This is the beam and track of a small belt-driven actuator, and it should match the 20 mm grid framing that its maker already sells. Heights are from its underside. Four wheels with 90 degree V rims, 23.9 mm across and 5.9 mm wide at the rim, run along its sides at 30 mm, with axes 40.5 mm apart across it and up to 15 N on each. A 6 mm belt runs along the centreline between 38.5 and 40 mm and returns between 20 and 21.5 mm, pressing the ends together with up to 160 N. A U-shaped bracket, 20.5 mm wide inside, slides over each end and takes M5 slot nuts at heights of 10 and 30 mm. The belt's axles are 541 mm apart, each 20.5 mm beyond an end. The workshop is dry and dusty; 500 are needed a year.

The wheels, the belt and the slot nuts all need long, constant shapes, so I extrude the rail in 6063-T6. The framing's 20 x 40 section, stood on edge, does all three jobs with a die that exists already. Axles 541 mm apart make it 500 mm long.

Each of the six grooves narrows from 9.16 to 6.25 mm at 90 degrees, which gives the wheels their flanks. Behind the 1.8 mm lips it widens to 11 mm for the nuts. At its lowest, the upper belt run lies in the top groove's mouth with 0.13 mm beside its tooth tips. The return run has a cavity 16.4 mm wide.

After sawing, two details are milled at each end. The top groove flares to 8.4 mm over 4 mm, so the sawn edge can't cut the belt. A 0.6 mm bevel on both wide faces leads the bracket on. Clear anodising gives the wheels a hard track. Two 4.2 mm core holes take an M5 thread.

CAD program (build123d, mm):

```python
"""Rail."""

from build123d import *

TRAVEL = 340
GRID = 20
RAIL_L, RAIL_W, RAIL_H, RAIL_CORNER = TRAVEL + 160, GRID, 2 * GRID, 1.5
GROOVE_Z = (GRID / 2, RAIL_H - GRID / 2)
MOUTH, THROAT, LIP = 9.16, 6.25, 1.8
CHAMBER_W, GROOVE_DEPTH, FLOOR_W = 11, 6.1, 5.68  # takes slot 6 tee nuts
CENTRE_LINE = 0.25  # depth of the drill guide in each groove's floor
CORE_D = 4.2  # takes an M5 thread
RAIL_FILLET = 0.4
ENTRY_W, ENTRY_L = 8.4, 4  # the top groove flares at each end, so that the sawn edge can't bite the belt
END_BEVEL = 0.6  # on both wide faces at each end; it leads the bracket on
BELT_W = 6


def both_sides(half):
    """A closed outline from its half at positive first coordinate."""
    return [*half, *[(-u, v) for u, v in reversed(half) if u]]


def rail_section():
    """Six V grooves, two core holes, and the cavity that the belt's return run passes through."""
    bevel, taper = (MOUTH - THROAT) / 2, (CHAMBER_W - FLOOR_W) / 2
    groove = both_sides([
        (MOUTH / 2 + 1, 1), (THROAT / 2, -bevel), (THROAT / 2, -LIP), (CHAMBER_W / 2, -LIP),
        (CHAMBER_W / 2, taper - GROOVE_DEPTH), (FLOOR_W / 2, -GROOVE_DEPTH),
        (CENTRE_LINE, -GROOVE_DEPTH), (0, -GROOVE_DEPTH - CENTRE_LINE)])
    mouths = [((0, RAIL_H), 0), ((0, 0), 180), *[((side * RAIL_W / 2, z), -90 * side) for side in (1, -1) for z in GROOVE_Z]]
    shelf = (GRID - CHAMBER_W) / 2 - LIP
    quarter = [(FLOOR_W / 2, GROOVE_DEPTH), (FLOOR_W / 2 + GROOVE_DEPTH - shelf, shelf), (RAIL_W / 2 - LIP, shelf)]
    cavity = both_sides([*quarter, *[(u, -v) for u, v in reversed(quarter)]])
    with BuildSketch() as section:
        with Locations((0, RAIL_H / 2)):
            RectangleRounded(RAIL_W, RAIL_H, RAIL_CORNER)
            Polygon(*cavity[::-1], align=None, mode=Mode.SUBTRACT)
        fillet(section.face().inner_wires()[0].vertices(), RAIL_FILLET)
        with Locations(*[Location(at, angle) for at, angle in mouths]):
            Polygon(*groove[::-1], align=None, mode=Mode.SUBTRACT)
        with Locations(*[(0, z) for z in GROOVE_Z]):
            Circle(CORE_D / 2, mode=Mode.SUBTRACT)
    return section.sketch


section = rail_section()
with BuildPart() as rail:
    extrude(Plane.YZ.offset(-RAIL_L / 2) * section, amount=RAIL_L, dir=(1, 0, 0))
    with BuildSketch(Plane.XY.offset(RAIL_H)):
        with PolarLocations(RAIL_L / 2, 2):
            Polygon((0, ENTRY_W / 2), (-ENTRY_L, BELT_W / 2), (-ENTRY_L, -BELT_W / 2), (0, -ENTRY_W / 2), align=None)
    extrude(amount=-LIP, mode=Mode.SUBTRACT)
    with BuildSketch() as plan:
        Rectangle(RAIL_L, RAIL_W)
        chamfer(plan.vertices(), END_BEVEL)
    extrude(amount=RAIL_H, mode=Mode.INTERSECT)

result = rail.part
```
